This panel closes the front of a small indoor rover's body and carries its main switch and its charging socket. Six are needed a year. Positions are from the middle of the lower edge.

- The body's end is 170 mm wide and 80 high, with upper corners of 5 mm radius.
- M3 threads wait behind the panel at 77 mm to each side, 29.5 and 49.5 mm up. The blocks that hold them fill the room from 71 to 83 mm.
- Switch: snap-in rocker with a 33 x 26 mm bezel. It needs a window of 30.2 x 22.2 mm in sheet up to 1.5 mm thick, or 30.4 x 22.2 in thicker sheet.
- Socket: three-pole XLR, 24 mm hole, flange 36 x 26 mm, two M3 screws at (-13.5, 8.5) and (13.5, -8.5) from its centre.
- A hand may push on the socket with 100 N.
- Dry rooms; students touch the edges.

Everything the panel holds goes through holes, so a flat plate does the job. I cut it by laser from 2 mm aluminium 5052 and tumble it to take the edges off.

The outline follows the body: 170 x 80 mm, 5 mm radii above and 1 mm below. Four 3.4 mm holes meet the threads.

Switch and socket sit 50 mm to either side of the middle, 20 mm up. The switch's window then ends 65.2 mm out, almost 6 mm short of the block behind. At 2 mm the sheet counts as thick, so the window is 30.4 mm long.

The 100 N push bends the panel between its screws, 154 mm apart: 100 × 27 × 127 / 154 = 2,230 N mm. At the socket's hole 56 mm of height are left, which gives about 60 MPa, well below this alloy's yield of some 160.

The part in CadQuery (millimetres):

```python
"""Front panel."""

import cadquery as cq

SIDES = (-1, 1)
M3_CLEAR = 3.4
BOX_W = 170
BOX_H = 80
BOX_Z = 40
SHEET, BEND_R = 2, 3
WALL_IN = BOX_W / 2 - SHEET
BLOCK_W = 12
BLOCK_Y = WALL_IN - BLOCK_W / 2
CORNER_SCREW_Z = (69.5, 89.5)
PANEL_PART_Y, PANEL_PART_Z = 50, 60  # seen from outside: rocker to the left of the middle, charge socket to the right
ROCKER_CUT = (30.2, 22.2)
ROCKER_WINDOW = (ROCKER_CUT[0] + 0.2, ROCKER_CUT[1])  # a little longer in a panel over 1.5 thick
XLR_BORE = 24
XLR_HOLES = [(-13.5, 8.5), (13.5, -8.5)]


def panel_blank():
    return (
        cq.Workplane("XY")
        .box(BOX_W, BOX_H, SHEET, centered=(True, False, False))
        .edges("|Z and >Y")
        .fillet(BEND_R + SHEET)
        .edges("|Z and <Y")
        .fillet(1)
        .faces(">Z")
        .workplane(origin=(0, 0, 0))
        .pushPoints([(j * BLOCK_Y, z - BOX_Z) for j in SIDES for z in CORNER_SCREW_Z])
        .hole(M3_CLEAR)
    )


panel = (
    panel_blank()
    .faces(">Z")
    .workplane(origin=(0, 0, 0))
    .pushPoints([(-PANEL_PART_Y, PANEL_PART_Z - BOX_Z)])
    .rect(*ROCKER_WINDOW)
    .cutThruAll()
    .pushPoints([(PANEL_PART_Y, PANEL_PART_Z - BOX_Z)])
    .hole(XLR_BORE)
    .pushPoints([(PANEL_PART_Y + x, PANEL_PART_Z - BOX_Z + y) for x, y in XLR_HOLES])
    .hole(M3_CLEAR)
)

result = panel
```
